A rubber flap hangs from the end of a saw's blade guard and catches the spray. Two screws alone would tear through it, so it needs a clamp.

The flap is 5 mm EPDM and lies on the outside of the guard's 3 mm end wall, which is 72 mm deep. Two M5 screws pass through flap and wall into nuts. They are 36 mm apart, 18 mm from each side of the wall, and 18 mm below the flap's top edge. Your clamp goes over the flap, under the screw heads.

The spray beats on the flap constantly, and it drags over thick slabs. It is a wear part, so the clamp is taken off and used again. 120 a year.

Rubber tears at a screw when the clamping force sits only under the head. A stiff strip spreads it across the flap.

The strip is 68 mm long, 2 mm short of the wall at each side, so nearly the whole width is held and nothing sticks out. It is 24 mm wide, centred on the screws, and stays 6 mm below the flap's top edge.

It is 3 mm thick, to stay straight between screws 36 mm apart and be used again with the next flap. Stainless 304 suits the spray and needs no coating that the screw heads would chip.

Two 5.5 mm holes take the M5 screws. The corners are rounded to 3 mm, so they don't cut the rubber when it bends. It is laser-cut, then deburred and its edges broken by about 0.5 mm, because the flap bends out over the lower one and hands hold the strip at each change.

The model, in build123d:

```python
"""Flap strip. x runs up, with 0 at the flap's top edge; y runs across from one side of the wall; z = 0 is the face on the flap."""

from build123d import *

CENTRE = [(0, 0)]


def grid(xs, ys):
    return [(x, y) for x in xs for y in ys]


CLEAR = {3: 3.2, 4: 4.5, 5: 5.5, 6: 6.6, 8: 9, 10: 11, 12: 13.5, 16: 17.5}
GUARD_T = 3
GUARD_DEPTH = 72
FLAP_SPOTS = grid([-18], (18, 54))
CUT = Mode.SUBTRACT


def outline(corners):
    """A sketch through corners (x, y), or (x, y, radius) where the corner is rounded."""
    points = [corner[:2] for corner in corners]
    turn = sum(a[0] * b[1] - a[1] * b[0] for a, b in zip(points, points[1:] + points[:1]))
    with BuildSketch() as sketch:
        Polygon(*(points if turn > 0 else points[::-1]), align=None)
        for x, y, radius in (corner for corner in corners if len(corner) == 3 and corner[2]):
            fillet(sketch.vertices().sort_by_distance((x, y, 0))[0], radius)
    return sketch.sketch


def oblong(xs, ys, radius=0):
    return outline([(xs[0], ys[0], radius), (xs[1], ys[0], radius), (xs[1], ys[1], radius), (xs[0], ys[1], radius)])


def pad(sketch, z0, z1, plane=Plane.XY, mode=Mode.ADD):
    extrude(plane.offset(z0) * sketch, amount=z1 - z0, dir=plane.z_dir, mode=mode)


def boss(diameter, z0, z1, spots=CENTRE, plane=Plane.XY, mode=Mode.ADD):
    with Locations(*[plane.location * Pos(x, y, (z0 + z1) / 2) for x, y in spots]):
        Cylinder(diameter / 2, abs(z1 - z0), mode=mode)


def hole(diameter, z0, z1, spots=CENTRE, plane=Plane.XY):
    boss(diameter, z0, z1, spots, plane, CUT)


with BuildPart() as part:
    pad(oblong((FLAP_SPOTS[0][0] - 12, FLAP_SPOTS[0][0] + 12), (2, GUARD_DEPTH - 2), 3), -GUARD_T, 0)
    hole(CLEAR[5], -GUARD_T, 0, FLAP_SPOTS)

result = part.part
```
